This part closes and carries a winch housing. x is from its centre, z from the housing's foot. It meets a 40.5 x 20.4 mm body at z 24.5; the body's round-ended spigot (radius 8.85 about x ±10.1) rises to z 26 inside a 0.7 mm seal ring. Screws, 2 mm, come up at (±18, ±8) to z 31.7. It hangs in a 41 x 21 bay by M3 screws on 48.5 x 10, plate at z 29.1. A 15 x 5 bearing sits at x -10.2, z 36.3, under 660 N; a spool turns above z 42.4. Bushes, 4 mm by 3.1, steady gear pins at x 0.55 and 9.55 from z 36.3. Wheels turn inside: 17.1 mm (x -10.2, to z 33.5), 14.5 mm (x 0.55, to z 36) and 15.1 mm (x 9.55, to z 29.2). The last has a 10.4 mm hub to z 33.35 and, above it, a 5 mm pinion to z 36.15. Line pull: 282 N lengthwise at z 56.4. Wet grit. 1,500 a year.

At 1,500 a year a two-plate mould pays for a shape with this many bosses and pockets. It parts at the underside of the tabs, with 0.6 degrees of draft on most walls. PA6-GF30 gives the stiffness.

The line's moment about the plate is 282 x 27.3 = 7,700 N mm, or 159 N at each end over 48.5 mm. With 4 mm from the holes' centres to the wall, the 20.2 x 3.5 mm tab sees about 15 MPa. A thin rib runs between each pair of holes.

The bearing's seat is bored to 14.96 mm for a light press, up to a shoulder at z 41.3. A 17.1 mm boss leaves about 1.1 mm of wall round it and ends 0.2 mm under the spool. The screws form their threads in 1.7 mm pilots. A rebate 0.52 mm deep squeezes the seal ring by a quarter.

CAD program (CadQuery, mm):

```python
"""Top case."""

import cadquery as cq

CASE_L, CASE_W, CORNER_R = 40.5, 20.4, 1.2
UPPER_SEAM = 24.5
SKIRT_TOP = 27.8
DECK_TOP = 40.7
SKIRT_STEP = 0.1
DRAFT = 0.6
TAB_Z, TAB_T, TAB_SPAN, TAB_W, TAB_R, TAB_EDGE_R = 29.1, 3.5, 55.0, 20.2, 2.0, 0.3
MOUNT_X, MOUNT_Y, MOUNT_D, MOUNT_SLOT = 48.5, 10.0, 4.5, 1.3
TAB_RIB_T, TAB_RIB_H = 1.2, 1.8
RIDGE_Z, EAVE_SPOOL, EAVE_LEAD, RIDGE_R, EAVE_R = 39.1, 36.7, 35.6, 6.0, 0.4
DECK_W, DECK_END, DECK_R, DECK_SLOPE, DECK_EDGE_R = 14.0, 15.7, 1.8, 22.0, 0.5
BOSS_D, BOSS_TOP, BOSS_DRAFT = 17.1, 42.2, 3.0  # the round bearing boss under the spool
GUSSET_W, GUSSET_Y, GUSSET_TOP, CORNER_RIB_T, CORNER_RIB_ANGLE, CORNER_RIB_REACH = 2.8, 3.8, 40.1, 1.2, 42.0, 12.9
LABEL_L = 15.6
LABEL_W = 10.3
LABEL_T = 0.1
LABEL_X = 6.4
WALL = 1.3
ROOM_X, ROOM_R = 10.1, 8.95  # the round-ended room inside
REBATE_R = 9.75
REBATE_H = 0.52
SCREW_X, SCREW_Y = 18.0, 8.0
SCREW_PILOT, SCREW_PILOT_TOP = 1.7, 33.0
LEAD_IN = 0.3


class Gear:
    def __init__(self, module, teeth, shift, z0, z1):
        self.module, self.teeth, self.shift, self.z0, self.z1 = module, teeth, shift, z0, z1


SHIFT = 0.4
TIP_CUT = 0.1
MOTOR_PINION, FIRST_WHEEL = Gear(0.3, 9, SHIFT, 24.0, 27.6), Gear(0.3, 46, -SHIFT, 26.25, 27.35)
FIRST_PINION, SECOND_WHEEL = Gear(0.3, 11, SHIFT, FIRST_WHEEL.z1, 29.45), Gear(0.3, 49, -SHIFT, 27.7, 29.2)
SECOND_PINION, THIRD_WHEEL = Gear(0.4, 10, SHIFT, 33.4, 36.15), Gear(0.4, 35, -SHIFT, 33.8, 36.0)
THIRD_PINION, OUTPUT_WHEEL = Gear(0.5, 10, SHIFT, 29.5, THIRD_WHEEL.z0), Gear(0.5, 33, -SHIFT, 29.5, 33.5)
STAGES = [(MOTOR_PINION, FIRST_WHEEL), (FIRST_PINION, SECOND_WHEEL), (SECOND_PINION, THIRD_WHEEL), (THIRD_PINION, OUTPUT_WHEEL)]
CENTRES = [pinion.module * (pinion.teeth + wheel.teeth) / 2 for pinion, wheel in STAGES]
OUTPUT_X = -10.2
CENTRE_X = OUTPUT_X + CENTRES[3]
END_X = CENTRE_X + CENTRES[1]
BUSH_D = 4.0
BUSH_Z = 36.3
BUSH_L = 3.1
BUSH_BOSS_D = 6.2
UPPER_BEARING_D, UPPER_BEARING_WIDTH, UPPER_BEARING_Z = 15.0, 5.0, BUSH_Z
UPPER_SEAT_D = UPPER_BEARING_D - 0.04
SHAFT_HOLE = 9.5
SCREWS = [(sx * SCREW_X, sy * SCREW_Y) for sx in (-1, 1) for sy in (-1, 1)]
PINS = [(CENTRE_X, 0), (END_X, 0)]


def level(z):
    return cq.Workplane("XY", origin=(0, 0, z))


def tip_d(gear):
    return gear.module * (gear.teeth + 2 + 2 * gear.shift - 2 * TIP_CUT * (gear.shift > 0))


def rounded(length, width, r):
    """A rectangle with round corners."""
    return cq.Sketch().rect(length, width).vertices().fillet(r).reset()


def round_ended(z, r):
    """The plan that the room and the seal's rebate share, each with its own radius."""
    return level(z).slot2D(2 * ROOM_X + 2 * r, 2 * r)


def under_roof(drop=0.0):
    """All that lies under the gabled roof."""
    end = CASE_L / 2 + 1
    eaves = [(side * end, RIDGE_Z - drop + (z - RIDGE_Z) * (side * end - OUTPUT_X) / (side * CASE_L / 2 - OUTPUT_X)) for side, z in ((1, EAVE_LEAD), (-1, EAVE_SPOOL))]
    return (
        cq.Workplane("XZ")
        .polyline([(-end, 0), (end, 0), eaves[0], (OUTPUT_X, RIDGE_Z - drop), eaves[1]])
        .close()
        .extrude(CASE_W, both=True)
        .edges("|Y")
        .edges(">Z")
        .fillet(RIDGE_R)
    )


def gear_room():
    """The hollow of the top case."""
    ceiling, pocket_x = DECK_TOP - WALL, CENTRE_X
    room = (
        round_ended(UPPER_SEAM, ROOM_R)
        .extrude(BUSH_Z - UPPER_SEAM, taper=DRAFT)
        .intersect(under_roof(WALL))
    )
    # over the third wheel and the second pinion
    plan = (
        cq.Sketch()
        .push([PINS[0]])
        .circle(tip_d(THIRD_WHEEL) / 2 + 0.3)
        .reset()
        .push([((CENTRE_X + DECK_END - WALL) / 2, 0)])
        .face(rounded(DECK_END - WALL - CENTRE_X, DECK_W - WALL, DECK_R))
        .reset()
        .clean()
    )
    room = room.union(level(OUTPUT_WHEEL.z1).placeSketch(plan).extrude(BUSH_Z - OUTPUT_WHEEL.z1, taper=DRAFT))
    # coring round the two bush bosses
    coring = (
        level(BUSH_Z)
        .center((pocket_x + DECK_END - WALL - 0.2) / 2, 0)
        .rect(DECK_END - WALL - 0.2 - pocket_x, DECK_W - 2 * WALL)
        .extrude(ceiling - BUSH_Z)
        .edges("|Z")
        .fillet(DECK_R)
        .cut(level(BUSH_Z).pushPoints(PINS).circle(BUSH_BOSS_D / 2).extrude(ceiling - BUSH_Z))
    )
    room = room.union(coring)
    room = room.union(round_ended(UPPER_SEAM, REBATE_R).extrude(REBATE_H))
    room = room.union(level(BUSH_Z).pushPoints(PINS).circle(BUSH_D / 2).extrude(BUSH_L))
    mouth, shoulder = UPPER_BEARING_D + 2 * LEAD_IN, UPPER_BEARING_Z + UPPER_BEARING_WIDTH
    corners = [(0, OUTPUT_WHEEL.z1), (mouth, OUTPUT_WHEEL.z1), (mouth, UPPER_BEARING_Z - LEAD_IN), (UPPER_SEAT_D, UPPER_BEARING_Z + LEAD_IN),
               (UPPER_SEAT_D, shoulder), (SHAFT_HOLE, shoulder), (SHAFT_HOLE, BOSS_TOP), (0, BOSS_TOP)]
    seats = (
        cq.Workplane("XZ", origin=(OUTPUT_X, 0, 0))
        .polyline([(d / 2, z) for d, z in corners])
        .close()
        .revolve(360, (0, 0), (0, 1))
    )
    room = room.union(seats)
    pilots = level(UPPER_SEAM).pushPoints(SCREWS).circle(SCREW_PILOT / 2).extrude(SCREW_PILOT_TOP - UPPER_SEAM, taper=DRAFT)
    return room.union(pilots)


def make_top_case():
    end, tab_top, foot = CASE_L / 2, TAB_Z + TAB_T, EAVE_LEAD - 0.5
    deck = (
        level(DECK_TOP)
        .moveTo(OUTPUT_X, -DECK_W / 2)
        .lineTo(DECK_END - DECK_R, -DECK_W / 2)
        .tangentArcPoint((DECK_END, DECK_R - DECK_W / 2), relative=False)
        .lineTo(DECK_END, DECK_W / 2 - DECK_R)
        .tangentArcPoint((DECK_END - DECK_R, DECK_W / 2), relative=False)
        .lineTo(OUTPUT_X, DECK_W / 2)
        .threePointArc((OUTPUT_X - DECK_W / 2, 0), (OUTPUT_X, -DECK_W / 2))
        .close()
        .extrude(foot - DECK_TOP, taper=-DECK_SLOPE)
        .faces(">Z")
        .edges()
        .fillet(DECK_EDGE_R)
    )
    boss = (
        level(BOSS_TOP)
        .center(OUTPUT_X, 0)
        .circle(BOSS_D / 2)
        .extrude(foot - BOSS_TOP, taper=-BOSS_DRAFT)
        .faces(">Z")
        .edges()
        .fillet(DECK_EDGE_R)
    )
    tabs = (
        level(TAB_Z)
        .placeSketch(rounded(TAB_SPAN, TAB_W, TAB_R))
        .extrude(TAB_T, taper=DRAFT)
        .faces(">Z")
        .edges()
        .fillet(TAB_EDGE_R)
        .cut(level(TAB_Z).rarray(MOUNT_X, MOUNT_Y, 2, 2).circle(MOUNT_D / 2).extrude(TAB_T, taper=-DRAFT))
        .cut(level(TAB_Z).rarray(TAB_SPAN, MOUNT_Y, 2, 2).rect(TAB_SPAN - MOUNT_X, MOUNT_SLOT).extrude(TAB_T, taper=-DRAFT))
    )

    parting = rounded(CASE_L + 2 * SKIRT_STEP, CASE_W + 2 * SKIRT_STEP, CORNER_R)
    case = (
        level(TAB_Z)
        .placeSketch(parting)
        .extrude(DECK_TOP - TAB_Z, taper=DRAFT)
        .intersect(under_roof())
        .edges()
        .filter(lambda e: e.BoundingBox().zmin > tab_top and max(abs(e.Center().x) - end, abs(e.Center().y) - CASE_W / 2) > -CORNER_R)
        .fillet(EAVE_R)
    )
    case = case.union(level(TAB_Z).placeSketch(parting).extrude(SKIRT_TOP - TAB_Z, taper=DRAFT))
    case = case.union(level(SKIRT_TOP).placeSketch(rounded(CASE_L, CASE_W, CORNER_R)).extrude(UPPER_SEAM - SKIRT_TOP, taper=DRAFT))
    case = case.union(deck)
    case = case.cut(level(DECK_TOP - LABEL_T).center(LABEL_X, 0).rect(LABEL_L + 0.5, LABEL_W + 0.5).extrude(LABEL_T))
    case = case.union(boss)
    for side in (-1, 1):
        gusset = (
            cq.Workplane("XZ", origin=(0, side * GUSSET_Y, 0))
            .polyline([(DECK_END - 1, foot), (end - EAVE_R, foot), (end - EAVE_R, EAVE_LEAD + 0.1), (DECK_END, GUSSET_TOP), (DECK_END - 1, GUSSET_TOP)])
            .close()
            .extrude(GUSSET_W / 2, both=True)
        )
        case = case.union(gusset)
    for side in (-1, 1):
        corner_rib = (
            cq.Workplane("XZ")
            .polyline([(DECK_W / 2 - 1, foot), (CORNER_RIB_REACH, foot), (CORNER_RIB_REACH, EAVE_SPOOL), (BOSS_D / 2, GUSSET_TOP), (DECK_W / 2 - 1, GUSSET_TOP)])
            .close()
            .extrude(CORNER_RIB_T / 2, both=True)
            .rotate((0, 0, 0), (0, 0, 1), 180 + side * CORNER_RIB_ANGLE)
            .translate((OUTPUT_X, 0, 0))
        )
        case = case.union(corner_rib)
    case = case.union(tabs)
    rib_end = TAB_SPAN / 2 - 0.4
    tab_rib = (
        cq.Workplane("XZ")
        .polyline([(-rib_end, tab_top), (rib_end, tab_top), (end - 0.2, tab_top + TAB_RIB_H), (0.2 - end, tab_top + TAB_RIB_H)])
        .close()
        .extrude(TAB_RIB_T / 2, both=True)
    )
    return case.union(tab_rib).cut(gear_room())


result = make_top_case()
```
